A bar-shaped load cell in a shopping cart's scale is bolted to a plate below at one end and to a plate above at the other. It can only measure if it bends freely between them. One of these pieces goes between cell and plate at each end.

- Cell: 150 mm long, 40 mm wide. Measured from either end, its four M6 screws are centred 19 mm in, 19 mm apart along the cell and 25 mm across; its bending part starts 42 mm in.
- Stops let the upper plate sink by 2.5 mm. The cell must not touch a plate before that.
- Load: 310 N, 56 mm away from the screws' centre.
- Both faces must stay flat under the clamped screws.

120 a year, in a dry space under a cover.

Thickness comes first. The stops allow 2.5 mm, so a 3 mm spacer keeps cell and plates apart until the stops have taken over.

Length comes next. At 38 mm, centred on the screws, the spacer is flush with the cell's end and stops 4 mm short of the bending part, so it does not stiffen what is being measured. It is 44 mm wide, 2 mm more than the cell on each side.

The load tips the joint with 310 × 56 = 17 N·m. Over the 38 × 40 mm that the cell covers, that adds 17,400 / (40 × 38²/6) = 1.8 MPa, which is nothing for aluminium 6061-T6. Sheet is flat and even as it comes, so the piece is laser cut with its four 6.6 mm holes. It is then tumbled, because a burr under the cell would tilt it, and anodised.

The part in CadQuery (millimetres):

```python
"""Cell spacer."""

import cadquery as cq

CELL_SIZE = (150, 40, 40)
CELL_PITCH = (19, 25)
CELL_SPACER = 38
SPACER_T = 3
CLEAR = {3: 3.4, 4: 4.5, 6: 6.6, 8: 9}


spacer = (
    cq.Workplane("XY")
    .rect(CELL_SPACER, CELL_SIZE[1] + 4)
    .extrude(SPACER_T)
    .edges("|Z")
    .fillet(3)
    .cut(
        cq.Workplane("XY")
        .rarray(CELL_PITCH[0], CELL_PITCH[1], 2, 2)
        .circle(CLEAR[6] / 2)
        .extrude(SPACER_T)
    )
)

result = spacer
```
